Design the wheel that brings torque to the last pinion of a model servo, 100,000 a year.

It sits on that steel pinion and turns with it. The seat is 1.5 mm long: 11 teeth of module 0.4, 20 degrees, shift +0.3, thinned 0.04 module, turned down to 4.3 mm across. Heights count from the step under the seat.

The wheel is driven at 31 : 11 by a hardened pinion 6.3 mm away: 11 teeth, module 0.3, 25 degrees, shift +0.2, with its face from -0.1 to 2.5 mm. At stall the wheel passes 0.174 N m.

The output's hub stands 5.0 mm from the wheel's axis. Another gear passes overhead at 2.5 mm. A fixed 3.1 mm boss comes down the axis to 1.65 mm, to hold the pinion down.

At 6.3 mm centres the ratio gives 31 teeth with a shift of -0.2. The tips reach 4.88 mm, 0.12 mm short of the output's hub. The driving pinion fixes the module, so strength has to come from width.

I make the rim 2.1 mm thick, which leaves 0.4 mm under the gear overhead. The middle is dished in two steps of 0.3 mm down to 1.5 mm, the length of the seat. That lets the fixed boss reach the pinion's end.

The hole is broached to the seat's own tooth outline, only 0.01 mm tight. The teeth take the torque, so the press needn't be tighter.

Brass C360 turns and broaches cleanly, and needs no quench that would move the toothed hole. The teeth are hobbed last.

It is a hard-worked part. The tooth load is 0.174 N m / 4.65 mm = 37 N, and I estimate 290 MPa at the roots with the press fit included, near the brass's limit. Stall tests must confirm it.

The model, in build123d:

```python
"""Wheel 4."""

import math
from collections import namedtuple
from build123d import *

def polar(radius, angle, centre=(0, 0)):
    return (centre[0] + radius * math.cos(math.radians(angle)), centre[1] + radius * math.sin(math.radians(angle)))


Teeth = namedtuple("Teeth", "count module shift topped thinned angle", defaults=(0, 0.075, 20))
PINION_1 = Teeth(11, 0.2, 0.35)
PINION_2 = Teeth(11, 0.25, 0.35, 0.05)
PINION_3, WHEEL_4 = Teeth(11, 0.3, 0.2, 0.05, 0.06, 25), Teeth(31, 0.3, -0.2, 0.05, 0.06, 25)
PINION_4 = Teeth(11, 0.4, 0.3, 0, 0.04)
ROOT_ROUND = 0.33  # height of the full round root, in modules
STUB_D = {PINION_1: 2.5, PINION_2: 2.9, PINION_3: 3.3, PINION_4: 4.3}  # shortened teeth that key each pinion in its wheel
STUB_PRESS = {PINION_1: 0.01, PINION_2: 0.03, PINION_3: 0.01, PINION_4: 0.01}  # light on the turned stubs, as their teeth carry the torque; pinion 2's is as moulded
TOOTH_CHAMFER = 0.15


def tip_d(teeth):
    return teeth.module * (teeth.count + 2 + 2 * teeth.shift - 2 * teeth.topped)


def root_d(teeth):
    return teeth.module * (teeth.count - 2.5 + 2 * teeth.shift)


def base_d(teeth):
    return teeth.module * teeth.count * math.cos(math.radians(teeth.angle))


WHEEL_4_T, DISH_4_D, DISH_4_STEP = 2.1, (7.6, 6.8), 0.3


def half_tooth(teeth, radius):
    """Half the angle that an involute tooth fills at that radius."""
    angle = math.radians(teeth.angle)
    involute = lambda a: math.tan(a) - a
    at_pitch = (math.pi / 2 + 2 * teeth.shift * math.tan(angle) - teeth.thinned) / teeth.count
    return math.degrees(at_pitch + involute(angle) - involute(math.acos(min(base_d(teeth) / 2 / radius, 1))))


def tooth(teeth, k, steps, outside=None):
    """Points of the k-th tooth, the first on +x: up one involute, down the other, and through the round root after it."""
    pitch = 360 / teeth.count
    foot, tip = max(root_d(teeth) / 2 + ROOT_ROUND * teeth.module, base_d(teeth) / 2), (outside or tip_d(teeth)) / 2
    flank = [(r, half_tooth(teeth, r)) for r in (foot + (tip - foot) * (step / steps) ** 1.5 for step in range(steps + 1))]
    rising = [polar(r, k * pitch - half) for r, half in flank]
    falling = [polar(r, k * pitch + half) for r, half in reversed(flank)]
    return rising, falling, [falling[-1], polar(root_d(teeth) / 2, (k + 0.5) * pitch), polar(foot, (k + 1) * pitch - flank[0][1])]


def gear_sketch(teeth):
    with BuildSketch(mode=Mode.PRIVATE) as sketch:
        with BuildLine():
            for k in range(teeth.count):
                rising, falling, root = tooth(teeth, k, 6)
                Spline(*rising)
                RadiusArc(rising[-1], falling[0], -tip_d(teeth) / 2)
                Spline(*falling)
                ThreePointArc(*root)
        make_face()
    return sketch.sketch


def inner_points(arc, steps):
    return [tuple(arc @ (step / steps))[:2] for step in range(1, steps)]


def tooth_corners(teeth, steps, outside=None, tip_steps=1):
    """The same outline as a polygon, with that many steps in each flank and root, and in each tip."""
    corners = []
    for k in range(teeth.count):
        rising, falling, root = tooth(teeth, k, steps, outside)
        tip = Edge.make_three_point_arc(rising[-1], polar((outside or tip_d(teeth)) / 2, k * 360 / teeth.count), falling[0])
        corners += [*rising, *inner_points(tip, tip_steps), *falling, *inner_points(Edge.make_three_point_arc(*root), steps)]
    return corners


def star(pinion):
    """Corners of the hole in a wheel that grips its pinion's stub; its crests follow the stub's round tips."""
    tight = 1 - STUB_PRESS[pinion] / STUB_D[pinion]
    return [(x * tight, y * tight) for x, y in tooth_corners(pinion, 3, STUB_D[pinion], tip_steps=6)]


def half_section(points):
    """A profile of (radius, height) to revolve about z."""
    with BuildSketch(Plane.XZ, mode=Mode.PRIVATE) as sketch:
        Polygon(*points, align=None)
    return sketch.sketch


def wheel_4_dish():
    outer, inner = DISH_4_D
    return [(outer / 2, WHEEL_4_T), (outer / 2 - 0.1, WHEEL_4_T - DISH_4_STEP), (inner / 2, WHEEL_4_T - DISH_4_STEP), (inner / 2 - 0.1, WHEEL_4_T - 2 * DISH_4_STEP)]


teeth = WHEEL_4
face = WHEEL_4_T
edge = TOOTH_CHAMFER
dish = wheel_4_dish()
pinion = PINION_4

tip = tip_d(teeth) / 2
with BuildPart() as wheel:
    revolve(half_section([(0, 0), (tip + edge, 0), (tip + edge, face - 2 * edge), (tip - edge, face), *dish, (0, dish[-1][1] if dish else face)]), Axis.Z)
    with BuildSketch():
        add(gear_sketch(teeth))
        Polygon(*star(pinion), align=None, mode=Mode.SUBTRACT)
    extrude(amount=face, mode=Mode.INTERSECT)

result = wheel.part
```
